- Air at up to 8.6 bar under this piston opens a valve; a spring above pushes it back.
- Datum: the stem shoulder it sits on, 10.06 mm across.
- Stem shank: 6 mm, 22 mm long. A 17 mm washer and an M6 nut clamp the piston with about 3.3 kN.
- Cylinder: aluminium, 45.96 mm bore over a slippery coat. The stem guides the piston, and its play moves the rim 0.14 mm sideways at most. Metal must not touch the bore.
- Spring: 44 mm outside, 35.8 mm inside, seated at +7 mm; 343 to 481 N.
- End stop: a tube 29 to 35 mm across, at +25 mm, met after 15 mm of travel.
- No air may leak past the rim or along the shank.
- Bakes at 150 °C; low weight wanted; 1,500 a year.

Aluminium 6061-T6 keeps the piston light and grows with its cylinder during a bake. It is turned from bar.

The rim is 45.6 mm across, 0.18 mm short of the bore on each side. That covers the 0.14 mm of play only if the piston is centred on its shank when clamped. Its groove, 41.6 mm across and 3.6 mm wide, takes an O-ring of 2.62 mm cord and squeezes it by about 17%.

The spring sits on the rim at 7 mm. A 35 mm hub rises 3 mm inside the coil to centre it. The hub's top, at 10 mm, meets the end stop after 15 mm of travel.

The shank would be a second leak path. A pocket in the hub, 8.4 mm across and 2.1 mm deep, holds a 1.5 mm cord ring round the shank under the washer.

At the shoulder, 3.3 kN on 50 mm² gives 66 MPa, well below the alloy's yield.

CAD program (FreeCAD, mm):

```python
"""Piston."""

import FreeCAD as App
import Part
from FreeCAD import Vector

EDGE = 0.3  # broken edges
GLAND_LEAD = 0.4  # chamfer at the mouth of a gland that an O-ring is pushed into
PISTON_D = 45.6
PISTON_RIM = 7
PISTON_H = 10
PISTON_BORE = 6.1
GROOVE_D, GROOVE_W, HUB_GLAND_D, HUB_GLAND_H = 41.6, 3.6, 8.4, 2.1
GUIDE_D = 35
BORE_D = 46


def rims(part, d):
    """The round edges of one diameter, lowest first."""
    edges = [e for e in part.Edges if isinstance(e.Curve, Part.Circle) and abs(2 * e.Curve.Radius - d) < 0.001]
    return sorted(edges, key=lambda e: e.CenterOfMass.z)


def sleeve(d, bore, h):
    return Part.makeCylinder(d / 2, h).cut(Part.makeCylinder(bore / 2, h))


piston = Part.makeCylinder(PISTON_D / 2, PISTON_RIM)
piston = piston.fuse(Part.makeCylinder(GUIDE_D / 2, PISTON_H)).removeSplitter()
piston = piston.makeChamfer(EDGE, [*rims(piston, PISTON_D), rims(piston, GUIDE_D)[-1]])
groove = sleeve(BORE_D, GROOVE_D, GROOVE_W)
piston = piston.cut(groove.translated(Vector(0, 0, (PISTON_RIM - GROOVE_W) / 2)))
piston = piston.cut(Part.makeCylinder(PISTON_BORE / 2, PISTON_H))
piston = piston.cut(Part.makeCylinder(HUB_GLAND_D / 2, HUB_GLAND_H, Vector(0, 0, PISTON_H - HUB_GLAND_H)))
piston = piston.makeChamfer(GLAND_LEAD, [rims(piston, HUB_GLAND_D)[-1]])

result = piston
Part.show(result)
```
